- Carries the busbar-side terminal pad and contact tongue of one disconnector pole on its post.
- Datum: u outward from the post spacer's face; v upward from the pad's top face; both faces are square to each other.
- Spacer: four M8 through-screws in a 44 mm square, centred at v = 74 mm.
- Pad: copper, 80 mm wide and 7 mm thick, bolted up from below with four M8 x 20 on 2 mm washers, at u = 22 and 46, 22 mm either side of the middle.
- The customer's busbar may lie on the pad from u = 62 outward.
- Loads: the busbar pulls the pad outward with 500 N; a fault pushes sideways with at most 1.6 kN. The tongue must stay in line with moving blades.
- Live at 12 kV, dry room.
- 3,000 a year.

This is an angle with a web: one wall on the spacer, one on the pad, and a rib between them. Gravity die casting in aluminium A356 gives that shape in one piece at 3,000 a year.

The pad wall is 11 mm thick at its root and just over 10 at the outer bolts. After pad and washer, an M8 x 20 has 11 mm left, so the tapped holes use all of it. The wall reaches 57 mm out and stops 5 mm short of the busbar.

The seat is 68 x 10 mm. Alone, at its first pair of screw holes, it would see 500 x 55 / 850 = 32 MPa. An 8 mm web stiffens it. The web runs down the middle, between the screw heads, and falls from full reach at the pad wall to almost nothing at the far end, beyond the screws, where the bending has ended.

Only the pad face is milled, from 2 mm of stock, because it sets the tongue's angle. Walls have 1 degree of draft and 2.5 mm fillets.

The model, in FreeCAD:

```python
"""Upper bracket."""

import math

import FreeCAD as App
import Part
from FreeCAD import Vector

CLEAR = {8: 8.5, 10: 11, 12: 13, 16: 17.5}  # bolt holes
DRAFT = 1
POST_Z = 120
UPPER_FOOT_X = -33
POST_L = 128
SPACER_H = 25
SCREW_SQUARE = 44
UPPER_SEAT = UPPER_FOOT_X - POST_L - SPACER_H
UPPER_PAD_Z = 46
PAD_BOLTS = [(x, s * SCREW_SQUARE / 2) for x in (-232, -208) for s in (-1, 1)]
UPPER_BRACKET = (57, 108, 10, 11)  # reach, height, seat, end wall
BRACKET_W = 68
WEB_T = 8
CAST_R = 2.5
STOCK = 2


def drafted_block(x0, x1, y0, y1, rise):
    """A block standing on z = 0, its four sides leaning in by DRAFT."""
    d = rise * math.tan(math.radians(DRAFT))
    # makeWedge tapers along y, so the block is stood up afterwards
    block = Part.makeWedge(x0, 0, -y1, -y1 + d, x0 + d,
                           x1, rise, -y0, -y0 - d, x1 - d)
    block.rotate(Vector(0, 0, 0), Vector(1, 0, 0), 90)
    return block


def bracket(reach, height, wall, end, web_y, web_tip, wall_stock=0, web_stock=0):
    """An angle as cast: seat on z = 0, end wall at x = 0; stock goes on the wall's outer face or the web's -y face."""
    web_low = web_y - WEB_T / 2 - web_stock
    web_high = web_y + WEB_T / 2
    casting = drafted_block(0, height, web_low, web_high, reach)

    slope = Part.Face(Part.makePolygon([
        Vector(end - 1, -BRACKET_W, reach),
        Vector(height, -BRACKET_W, web_tip),
        Vector(height, -BRACKET_W, reach),
        Vector(end - 1, -BRACKET_W, reach),
    ]))
    casting = casting.cut(slope.extrude(Vector(0, 2 * BRACKET_W, 0)))

    for length, rise in ((height, wall), (end, reach)):
        plate = drafted_block(-wall_stock, length, -BRACKET_W / 2, BRACKET_W / 2, rise)
        casting = casting.fuse(plate).removeSplitter()

    # the inside edges all run from the two corners where seat, end wall and web meet
    d = wall * math.tan(math.radians(DRAFT))
    corners = [Vector(end - d, y, wall) for y in (web_low + d, web_high - d)]
    inside = [e for e in casting.Edges
              if any(v.Point.distanceToPoint(c) < 0.01 for v in e.Vertexes for c in corners)]
    return casting.makeFillet(CAST_R, inside)


def upper_casting():
    return bracket(*UPPER_BRACKET, 0, UPPER_BRACKET[2] + CAST_R, wall_stock=STOCK)


reach, height, seat, end = UPPER_BRACKET

part = upper_casting()
part = part.cut(Part.makeBox(2 * STOCK, 2 * BRACKET_W, reach + 2,
                             Vector(-2 * STOCK, -BRACKET_W, -1)))

holes = [Part.makeCylinder(8 / 2, end + 2, Vector(-1, y, UPPER_SEAT - x), Vector(1, 0, 0))
         for x, y in PAD_BOLTS]
for sx in (-1, 1):
    for sy in (-1, 1):
        holes.append(Part.makeCylinder(
            CLEAR[8] / 2, seat + 2,
            Vector(POST_Z - UPPER_PAD_Z + sx * SCREW_SQUARE / 2, sy * SCREW_SQUARE / 2, -1)))

result = part.cut(holes)
Part.show(result)
```
